Datum: x forward from the front face of the vehicle's electronics housing, y outward from the centre line, z up from the base plate. The second piece lies mirrored across the centre line.

- Job: at least 0.3 kg of net lift near the nose, at depths to 10 m.
- Above: the flat underside of a buoyancy block at z = 120, from x = 1 to 62 and out to y = 128. The float is carried by it.
- Inboard: a camera holder and the gripper's clamps reach y = 33. The clamps' feet, with their screws, reach y = 48 up to z = 8.
- Ahead: stay behind the camera's lens at x = 95.
- Behind: a cradle of the housing reaches x = 0.3. Its foot, with a screw, reaches x = 28 up to z = 8, from y = 45 to 90.
- Outboard: a thruster's jet, 81 mm in diameter, runs forward and inward at 45 degrees. Its axis is at z = 77, on the line x + y = 184. Do not block it.
- Two a year.

The jet cuts the free room off at 45 degrees, so the float is a wedge with one slanted face. That face lies 45 mm from the jet's axis, and the jet's radius is 40.5 mm, so the water runs along it without striking it.

In plan the piece is 66 wide, 84 long inboard and 18 outboard. At 110 high it holds 0.37 litres. Rigid closed-cell foam of 100 kg/m³ then leaves 0.33 kg of lift, and 10 mm stays free above the base, which clears the feet of the clamps and the cradle.

It is sawn from sheet: a rectangular bar with one mitred end. The flat top is glued to the block above. Turned over, the same piece fits the other side.

The part in build123d (millimetres):

```python
"""Front float. A wedge under the buoyancy block; a thruster's jet runs along its slanted face.
The origin is the middle of the rear face's width and height, at x = 1, y = 68, z = 65 from the brief's datum"""

from build123d import *

FRONT_FLOAT = (51, 66, 110)
Z = Vector(0, 0, 1)


def outline(points, plane=Plane.XY):
    """A closed outline; a third number rounds that corner."""
    with BuildSketch(plane) as sketch:
        Polygon(*[p[:2] for p in points], align=None)
        for p in (p for p in points if len(p) > 2):
            fillet(sketch.vertices().sort_by_distance((p[0], p[1], 0))[0], p[2])
    return sketch.sketch


def plate(points, z0, z1, mode=Mode.ADD):
    extrude(outline(points, Plane.XY.offset(z0)), z1 - z0, dir=Z, mode=mode)


length, width, height = FRONT_FLOAT
with BuildPart() as part:
    plate([(0, -width / 2), (length + width / 2, -width / 2), (length - width / 2, width / 2), (0, width / 2)], -height / 2, height / 2)

result = part.part
```
